Design the wearer's side of an exoskeleton's backpack. It closes the rear shell and anchors the harness.

Datum: X right, Y up from the hips, Z rearward from the joint with the shell.

- Shell rim at Z 0: 339 wide at the bottom, 325 at the top, corners R52, Y 153 to 522; 2.9 tapping screws from this side at (±159.5, 215), (±156, 385), (±100, 513).
- Metal back plate, front face Z 11: M4 threads at X ±49, Y 250 and 428. Its ribs, X ±28 to ±35, reach Z −3.5 and run out through the bottom.
- Four M4 screws join shell and plate at X ±150, Y 340 and 447, heads at Z 11. A driver must reach them from the wearer's side.
- Shoulder straps, 60 × 3, at X ±58, leave over the top; side straps are fixed at Y 243, Z −6.
- Straps share a 300 N rearward pull.
- Nothing beyond Z −18; cushions are glued to the front.
- 60 a year.

The base is a tray 16 mm deep with 2.4 mm walls, printed in PA12 powder. Posts, wells and strap seats grow out of it in one piece, with no mould to pay for at 60 a year.

Four Ø16 posts reach to Z 11 and are screwed to the metal plate, which carries the load. Four hollow wells lead a driver to the shell's M4 screws, so the shell comes off while the base stays on the plate.

Two upright and two cross ribs stiffen the broad floor. They end at Z −4, 0.5 mm short of the plate's ribs, and the bottom wall is notched where those pass.

Each shoulder strap lies on a raised seat with two M4 inserts and leaves by a 62 mm slot in the top wall. With 300 N shared by four screws, each holds 75 N. Side straps screw to inserts in solid bosses at the edges.

The model, in CadQuery:

```python
"""Backpack base."""

import math
import cadquery as cq

CLEAR = {2.5: 2.9, 3: 3.4, 4: 4.5, 5: 5.5, 6: 6.6}
INSERT_D = {3: 4, 4: 5}
PACK_WALL = 2.4
PACK_TAPER = 7
BASE_LEVELS = [(0, 169.5, 153, 522, 52), (-7, 169, 153.5, 521.5, 51.5), (-12, 166.5, 156, 519, 49), (-14.9, 162.5, 160, 515, 45), (-16, 157.5, 165, 510, 40)]  # Z, half width, bottom, top, corner
PACK_SCREWS = [(s * x, y) for s in (-1, 1) for x, y in ((159.5, 215), (156, 385), (100, 513))]
EAR_AT = (340, 447)
SHELL_SCREWS = [(x, y) for x in (-150, 150) for y in EAR_AT]
BASE_RIBS = (250, 428)
BASE_SCREWS = [(x, y) for x in (-49, 49) for y in BASE_RIBS]
SPINE_Z = 11
RIB_X = (28, 35)
RIB_Z = -3.5
HARNESS_W = 60
HARNESS_SPLAY = [(0, 58), (60, 58), (150, 116), (260, 152), (400, 161), (700, 161)]  # along the strap, out from the middle
HARNESS_SCREWS = [(x, 485) for x in (-74, -42, 42, 74)]
SIDE_STRAP_Y = 243


def posts(points, d, z0, z1):
    return cq.Workplane("XY", origin=(0, 0, z0)).pushPoints(points).circle(d / 2).extrude(z1 - z0)


def slab(x0, x1, y0, y1, z0, z1, r=0):
    block = (
        cq.Workplane("XY", origin=((x0 + x1) / 2, (y0 + y1) / 2, z0))
        .rect(abs(x1 - x0), abs(y1 - y0))
        .extrude(z1 - z0)
    )
    return block.edges("|Z").fillet(r) if r else block


def pack_body(levels, wall=0.0, hollow=False):
    depth, wires = abs(levels[-1][0]), []
    for z, half, y0, y1, r in levels:
        z = z * (1 - wall / depth) - (math.copysign(1, levels[-1][0]) if hollow and not z else 0)
        low = half - wall
        high = low - PACK_TAPER * (y1 - y0) / 370
        corners = [(low, y0 + wall, z), (high, y1 - wall, z), (-high, y1 - wall, z), (-low, y0 + wall, z)]
        wire = cq.Wire.makePolygon(corners, close=True)
        wires.append(wire.fillet2D(r - wall, wire.Vertices()))
    return cq.Workplane(obj=cq.Solid.makeLoft(wires))


HARNESS_Z = -8
SIDE_STRAP_X, SIDE_STRAP_Z = BASE_LEVELS[0][1], -6


def make_pack_base():
    floor = BASE_LEVELS[-1][0]
    base = pack_body(BASE_LEVELS).cut(pack_body(BASE_LEVELS, PACK_WALL, hollow=True))

    for x, y in PACK_SCREWS:
        if abs(x) > 120:
            boss = slab(x - math.copysign(5, x), x + math.copysign(7.3, x), y - 5, y + 5, floor + 6, 0, 2)
        else:
            boss = slab(x - 5, x + 5, y - 5, y + 7.3, floor + 6, 0, 2)
        base = base.union(boss)
    base = (
        base.union(posts(PACK_SCREWS, 8.4, floor + 3, 0))
        .cut(posts(PACK_SCREWS, 3.2, floor, 0))
        .cut(posts(PACK_SCREWS, 6.2, floor - 1, -3))
    )

    for x in (-95, 95):
        base = base.union(slab(x - 1.5, x + 1.5, 170, 505, floor + 1, -4))
    for y in BASE_RIBS:
        base = base.union(slab(-156, 156, y - 1.5, y + 1.5, floor + 1, -4))

    base = (
        base.union(posts(BASE_SCREWS, 16, floor + 1, SPINE_Z))
        .cut(posts(BASE_SCREWS, CLEAR[4], floor, SPINE_Z))
        .cut(posts(BASE_SCREWS, 8.4, floor, SPINE_Z - 5))
        .union(posts(SHELL_SCREWS, 12, floor + 1.8, SPINE_Z - 0.5))  # wells down to the shell's screws
        .cut(posts(SHELL_SCREWS, 8.4, floor, SPINE_Z))
    )

    for s in (-1, 1):
        x = s * HARNESS_SPLAY[0][1]
        strap_boss = (
            cq.Workplane("YZ", origin=(s * (SIDE_STRAP_X - 11), SIDE_STRAP_Y, SIDE_STRAP_Z))
            .circle(11 / 2)
            .extrude(s * 11)
        )
        strap_bore = (
            cq.Workplane("YZ", origin=(s * (SIDE_STRAP_X - 9), SIDE_STRAP_Y, SIDE_STRAP_Z))
            .circle(INSERT_D[4] / 2)
            .extrude(s * 9)
        )
        base = (
            base.union(slab(x - HARNESS_W / 2, x + HARNESS_W / 2, 474, 496, floor + 1, HARNESS_Z, 3))
            .cut(slab(x - HARNESS_W / 2 - 1, x + HARNESS_W / 2 + 1, 505, 530, HARNESS_Z - 0.5, 1))
            .union(strap_boss)
            .cut(strap_bore)
        )

    return (
        base.cut(posts(HARNESS_SCREWS, INSERT_D[4], floor + 1.2, HARNESS_Z))
        .cut(slab(-RIB_X[1] - 1, RIB_X[1] + 1, 140, 165, RIB_Z - 0.5, 1))
    )


result = make_pack_base()
```
